Job: a fixed pin that locks a loader attachment to its carrier at the bottom. The driver hooks the attachment onto a bar, then rolls back, and the pin must find its hole without help.

The pin stands square in a 10 mm steel plate with a 25.4 mm hole and is welded there. Take the plate's rear face as datum. The carrier's lug lies against this face; it is 20 mm thick with a 28 mm hole for a 25 mm pin. A 10 mm linchpin goes through the pin behind the lug. The attachment turns about the bar, whose centre is 381 mm above the pin and 20 mm forward of the datum face. In front of the plate there is 40 mm of free width between two ribs.

The plate takes the push; allow 3,350 N across the pin. 4,000 a year.

Because it swings in on an arc, the pin arrives low. When a 47 mm long pin first reaches the lug, its end is about 5 mm below the hole's centre. So the last 25 mm taper from 25 to 14 mm diameter: a 7 mm radius plus 5 mm fits the hole's 14 mm radius.

The full diameter runs 22 mm from the plate, through the whole lug. The 11 mm cross hole is 30 mm from the plate, so its near edge clears the lug by 4.5 mm.

The root is 18 mm long: 10 mm in the plate and 8 mm standing out in front for a fillet weld.

It is turned from S355 bar, which welds without trouble. Strength is no issue: 3,350 N over 491 mm² is 7 MPa in shear.

CAD program (CadQuery, mm):

```python
"""Mount pin. Its long nose swings into the carrier's hole; its root stands out in front of the plate, for the weld."""

import cadquery as cq

THICK = 10
MOUNT_PIN_D, MOUNT_PIN_L, LINCH_D, LINCH_AT = 25, 47, 11, 30
MOUNT_PIN_NOSE, MOUNT_PIN_TIP_D, MOUNT_PIN_ROOT = 25, 14, THICK + 8


def revolved(*profile):
    """A turned shape from (diameter, z) corners."""
    return (
        cq.Workplane("XZ")
        .polyline([(d / 2, z) for d, z in profile])
        .close()
        .revolve(360, (0, 0), (0, 1))
    )


pin = revolved((0, -MOUNT_PIN_ROOT), (MOUNT_PIN_D, -MOUNT_PIN_ROOT), (MOUNT_PIN_D, MOUNT_PIN_L - MOUNT_PIN_NOSE),
               (MOUNT_PIN_TIP_D, MOUNT_PIN_L), (0, MOUNT_PIN_L))
linch_hole = (
    cq.Workplane("YZ")
    .center(0, LINCH_AT)
    .circle(LINCH_D / 2)
    .extrude(MOUNT_PIN_D / 2, both=True)
)

result = pin.cut(linch_hole)
```
